- The handle of a capsule drawer in a coffee machine, opened about once a day with wet fingers.
- Datum: the middle of the drawer face's top edge. The face is polished 0.8 mm stainless sheet, 114 mm wide.
- A name plate, 47 mm wide, starts 20.7 mm below the datum.
- The brew head overhangs from 21.5 mm above the datum; its nozzle, 32.5 mm in front, hangs down to 8.5 mm above.
- Mugs stand just in front, so it may project 12 mm at most.
- Pull: up to 20 N with a full, sticking drawer.
- No fixing may show on the front, and no edge may cut.
- 20,000 a year.

With 12 mm of projection there is no room for a closed handle, so I make a lip to pinch: thumb above, fingers below. It is one strip of 0.8 mm 304 sheet, 53 mm wide, bent once. The upper leg stands 10 mm out and the other lies flat on the drawer face, 12.5 mm high overall.

The flat leg is spot-welded to the face. Both are the same steel and gauge, so they weld evenly and no screw is needed. Spot welds leave dimples and heat tint, which would show on the leg below the lip. So a broad, flat copper electrode bears on the leg's front, and the leg is polished again after welding. A 20 N pull acting about 6 mm above the welds bends the sheet by 120 Nmm, or 21 MPa, which is little for 304.

The outside bend radius is 1.6 mm, twice the sheet. The four free corners are rounded to 3 mm, then the part is polished to match the drawer. Left square, the sheet's long edges could cut a wet finger, so all edges are deburred and rounded to 0.3 mm ahead of polishing. With a radius on both sides, 0.2 mm of the sheet's thickness stays flat.

The model, in FreeCAD:

```python
"""Drawer pull. The origin is the middle of the lip's top, on the drawer face's front and 3 mm below the brief's datum; -Y is forward."""

import math

import FreeCAD as App
import Part
from FreeCAD import Vector

SHEET = 0.8
BEND = 2 * SHEET  # outside radius
PULL_W = 53
PULL_DROP = 12.5
PULL_OUT = 10
EDGE = 0.3  # radius on the sheet's edges, so that they can't cut


def point(y, z):
    return Vector(-PULL_W / 2, y, z)


def bend_middle(radius):
    d = radius * math.sqrt(0.5)
    return point(-BEND + d, -BEND + d)


outline = [
    Part.LineSegment(point(0, -PULL_DROP), point(0, -BEND)),
    Part.Arc(point(0, -BEND), bend_middle(BEND), point(-BEND, 0)),
    Part.LineSegment(point(-BEND, 0), point(-PULL_OUT, 0)),
    Part.LineSegment(point(-PULL_OUT, 0), point(-PULL_OUT, -SHEET)),
    Part.LineSegment(point(-PULL_OUT, -SHEET), point(-BEND, -SHEET)),
    Part.Arc(point(-BEND, -SHEET), bend_middle(BEND - SHEET), point(-SHEET, -BEND)),
    Part.LineSegment(point(-SHEET, -BEND), point(-SHEET, -PULL_DROP)),
    Part.LineSegment(point(-SHEET, -PULL_DROP), point(0, -PULL_DROP)),
]
profile = Part.Face(Part.Wire([curve.toShape() for curve in outline]))
pull = profile.extrude(Vector(PULL_W, 0, 0))

# only the four corners' edges are as long as the sheet is thick
corners = [e for e in pull.Edges if abs(e.Length - SHEET) < 1e-6]
pull = pull.makeFillet(3, corners)

tip = [
    e
    for e in pull.Edges
    if abs(e.CenterOfMass.y + PULL_OUT) < 1e-6 and e.Length > PULL_W / 2
]
pull = pull.makeFillet(EDGE, tip)  # from the lip's tip it runs on round the whole outline, on both sides

result = pull
Part.show(result)
```
